- Holds a motor's cable plug while a circuit board is pushed onto it or pulled off, and lets the plug find its socket by floating 0.5 mm sideways.
- Stands on a flat plate (height 0) with M3 threads at (±17.5, -51.5) from the joint's axis.
- Plug: 20.5 × 8.3, round-ended, long side along x, centred at (0, -52.7), from height 4.5 to 19.5. A waist 1.2 deep runs round it from 9.5 to 13.5. Three leads leave below, through a round-ended window of 22.5 × 10.3 in the plate, centred under the plug.
- The plug is already in place when the holder arrives, from above.
- Room: a housing wall at radius 63.5; toward the axis, a brake of radius 48 up to 14 high and, from 17 to 20, a flat at y = -47.5.
- 1,000 a year.

The plug can be held both ways only by its waist, so I use a fork that enters it from the side. The lip is 3.6 mm thick in a 4 mm waist. It leaves 0.5 mm round the plug for float and still reaches 0.7 mm behind the shoulder when centred.

Below the lip the holder is hollow to the plug's full outline plus 0.5 mm, open toward the axis. A mould would be slow to pay for itself at 1,000 a year, so I sinter it from PA12 powder, with no tool.

To get on, the holder comes down 3.6 mm outside its place and then slides inward. This is why its outside radius is 59.5, which just clears the wall on the way, and why the prongs reach only 1 mm past the plug's middle: longer ones would catch on its head.

A foot 43 wide and 3.5 thick takes the two screws. The thinnest wall round the plug is 1.8 mm.

The part in CadQuery (millimetres):

```python
"""Plug holder."""

import cadquery as cq

CLEAR = {2.5: 2.9, 3: 3.4, 4: 4.5, 6: 6.6}  # ISO 273 medium
SEAT_REAR = 103
COUNTER_FLAT = 47.5
DRIVE_AT = 135
PHASE_PLUG = (20.5, 8.3)
PHASE_PLACE = (0, -52.7)
PHASE_SOCKET_H = 12
PHASE_PLUG_H = 15
PHASE_CAP = 5
PHASE_WAIST_H = 4
PHASE_WAIST_DEPTH = 1.2
PHASE_SHORT = 0.5  # the plug stops short of home, so that the board lies on its posts
PHASE_PLUG_AT = DRIVE_AT - PHASE_SOCKET_H - PHASE_SHORT - PHASE_PLUG_H
HOLDER_D, HOLDER_W, HOLDER_FOOT, HOLDER_FORK_W, HOLDER_PRONG, HOLDER_SCREWS = 119, 43, 3.5, 27, 1, [(-17.5, -51.5), (17.5, -51.5)]
HOLDER_FLOAT, HOLDER_END_PLAY = 0.5, 0.2  # of the plug, a side


def segment(width, edge, top):
    return (
        cq.Workplane("XY")
        .circle(HOLDER_D / 2)
        .extrude(top)
        .intersect(cq.Workplane("XY").center(0, edge - HOLDER_D / 2).rect(width, HOLDER_D).extrude(top))
    )


def fork_mouth(grow, depth):
    """The phase plug's outline, so much larger a side, and open toward the axis."""
    length, width = (size + 2 * grow for size in PHASE_PLUG)
    place = cq.Workplane("XY").center(*PHASE_PLACE)
    return (
        place.slot2D(length, width)
        .extrude(depth)
        .union(cq.Workplane("XY").center(*PHASE_PLACE).box(length, width, depth, centered=(True, False, False)))
    )


waist = PHASE_PLUG_AT + PHASE_CAP - SEAT_REAR
height = waist + PHASE_WAIST_H - HOLDER_END_PLAY
holder = (
    segment(HOLDER_W, -COUNTER_FLAT, HOLDER_FOOT)
    .union(segment(HOLDER_FORK_W, PHASE_PLACE[1] + HOLDER_PRONG, height))
    .cut(fork_mouth(HOLDER_FLOAT, waist + HOLDER_END_PLAY))
    .cut(fork_mouth(HOLDER_FLOAT - PHASE_WAIST_DEPTH, height))
    .cut(cq.Workplane("XY").pushPoints(HOLDER_SCREWS).circle(CLEAR[3] / 2).extrude(height))
)

result = holder
```
